Piston rod of a small gripper; it pushes two hinged jaws with 393 N and pulls with 330 N. Heights are from the shoulder at its lower end, jaws closed; the stroke is 6.5 mm upward.
- Bush: 10 mm bore, from 7.2 to 15.2 mm. Lip seal and wiper above it, up to 19.4 mm.
- Cross pin: hardened dowel 4 m6 x 14, at 30.65 mm. It carries three rollers, 6 mm across and 3.4 mm long: one in the middle, one on each side.
- One jaw's tongue, 3.2 mm thick, works on the middle roller and reaches 8 mm below the pin. The other jaw's prongs, 7.4 mm apart inside, work on the outer two and reach 9.2 mm below it.
- Piston stack under the shoulder: a 7 mm hole, 9 mm deep, with a 7 x 1.5 mm O-ring, and an M4 screw from below that ends 2 mm short of the shoulder.
- Greased, damp air; 1,000 a year.

Damp air and a running seal ask for stainless steel. 303 turns well, and the sealing surface and spigot are ground in one holding so that they share an axis. The rod is 9.96 mm in its 10 mm bush.

The head is flatted to 7 mm, 0.2 mm clear of each prong, and slit to 3.6 mm for the tongue and middle roller. The flats start 10 mm below the pin, at 20.65 mm. That clears the prongs and stays above the wiper, so the seal never meets an edge.

The two ears are 1.7 mm thick, less 0.3 mm for the front hole's countersink. There half of the 393 N bears with 196 / (1.4 x 4) = 35 MPa. The front ear is reamed to 4.02 mm and the back one to 3.97 mm, so the dowel slips through the first and is pressed into the second.

The spigot is 8.5 mm long and stops 0.5 mm short of the hole's floor, so the shoulder takes the clamping. Its end has a 20° lead for the O-ring.

The model, in FreeCAD:

```python
"""Rod. Its origin is the shoulder that the piston is drawn against."""

import math
import FreeCAD as App
import Part
from FreeCAD import Vector

EDGE = 0.3  # broken edges
SINK = 0.15  # countersink of a tapped hole, beyond the thread
SEAL_LEAD, SEAL_LEAD_ANGLE = 1.2, 20  # lead-in that a seal passes
M4 = (4, 0.7, 3.3)
PIVOT_X = 16
PIVOT_Z = 61.5
ROD_D = 10
CLIP_Z = 2.2
CLIP_T = 1.2
CAP_H = 5.4
PISTON_H = 7
GUIDE_ROOM = 4.2
MAGNET_H = 4
MAGNET_NIP = 0.1
RETAINER_H = 2.4
PILOT_H = 1.5
PISTON_THREAD = M4
CUSHION_T = 1.5
STUB_H = 0.8
ROD_PLAY = 0.04
SPIGOT_D, SPIGOT_L, SPIGOT_PLAY = 7, 8.5, 0.04
ROD_THREAD, ROD_DRILLED = 9.5, 12
HEAD_W, HEAD_ABOVE = 7, 7.5  # the flat head, and its height above the drive pin
HEAD_BELOW, HEAD_SLIT_W, HEAD_SLIT_BELOW = 10, 3.6, 8.5  # the slit takes the middle roller and the left jaw's tongue
DRIVE_PIN_D = 4
DRIVE_HOLE_D, DRIVE_SLIP_D = 3.97, 4.02  # reamed: the pin slips through the front ear, and is pressed into the back one, on the anvil
JAW_LEAN = 8  # inward, when closed
SEAL_LEAD_R = SEAL_LEAD * math.tan(math.radians(SEAL_LEAD_ANGLE))
CAP_Z = CLIP_Z + CLIP_T
PISTON_Z = CAP_Z + CAP_H + CUSHION_T
MAGNET_SEAT = PISTON_H + GUIDE_ROOM
HUB_TOP = MAGNET_SEAT + MAGNET_H - MAGNET_NIP + PILOT_H
RETAINER_Z = PISTON_Z + HUB_TOP - PILOT_H
SHOULDER_Z = RETAINER_Z + RETAINER_H + STUB_H
DRIVE_Z = PIVOT_Z - PIVOT_X * math.tan(math.radians(JAW_LEAN))
ROD_PIN_Z = DRIVE_Z - SHOULDER_Z
ROD_TOP = ROD_PIN_Z + HEAD_ABOVE

ROD_R, SPIGOT_R = (ROD_D - ROD_PLAY) / 2, (SPIGOT_D - SPIGOT_PLAY) / 2
ROD_SECTION = [
    (SPIGOT_R - SEAL_LEAD_R, -SPIGOT_L), (SPIGOT_R, SEAL_LEAD - SPIGOT_L), (SPIGOT_R, 0),
    (ROD_R - EDGE, 0), (ROD_R, SEAL_LEAD), (ROD_R, ROD_TOP - EDGE), (ROD_R - EDGE, ROD_TOP)]

outline = [(0, -SPIGOT_L), *ROD_SECTION, (0, ROD_TOP), (0, -SPIGOT_L)]
profile = Part.Face(Part.makePolygon([Vector(x, 0, z) for x, z in outline]))
rod = profile.revolve(Vector(0, 0, 0), Vector(0, 0, 1), 360)

# flats and slit of the head
for y in (-HEAD_W / 2 - ROD_D, HEAD_W / 2):
    rod = rod.cut(Part.makeBox(2 * ROD_D, ROD_D, ROD_TOP, Vector(-ROD_D, y, ROD_PIN_Z - HEAD_BELOW)))
rod = rod.cut(Part.makeBox(2 * ROD_D, HEAD_SLIT_W, ROD_TOP,
                           Vector(-ROD_D, -HEAD_SLIT_W / 2, ROD_PIN_Z - HEAD_SLIT_BELOW)))

# drive pin hole, from the front
front, back = Vector(0, -HEAD_W / 2, ROD_PIN_Z), Vector(0, 1, 0)
sink_r = DRIVE_PIN_D / 2 + EDGE
rod = rod.cut(Part.makeCylinder(DRIVE_HOLE_D / 2, HEAD_W, front, back))
rod = rod.cut(Part.makeCylinder(DRIVE_SLIP_D / 2, HEAD_W / 2, front, back))
rod = rod.cut(Part.makeCone(sink_r, 0, sink_r, front, back))

# tapped hole for the piston's screw, from below
bottom, up = Vector(0, 0, -SPIGOT_L), Vector(0, 0, 1)
sink_r = PISTON_THREAD[0] / 2 + SINK
rod = rod.cut(Part.makeCylinder(PISTON_THREAD[2] / 2, ROD_DRILLED, bottom, up))
rod = rod.cut(Part.makeCylinder(PISTON_THREAD[0] / 2, ROD_THREAD, bottom, up))
rod = rod.cut(Part.makeCone(sink_r, 0, sink_r, bottom, up))

result = rod
Part.show(result)
```
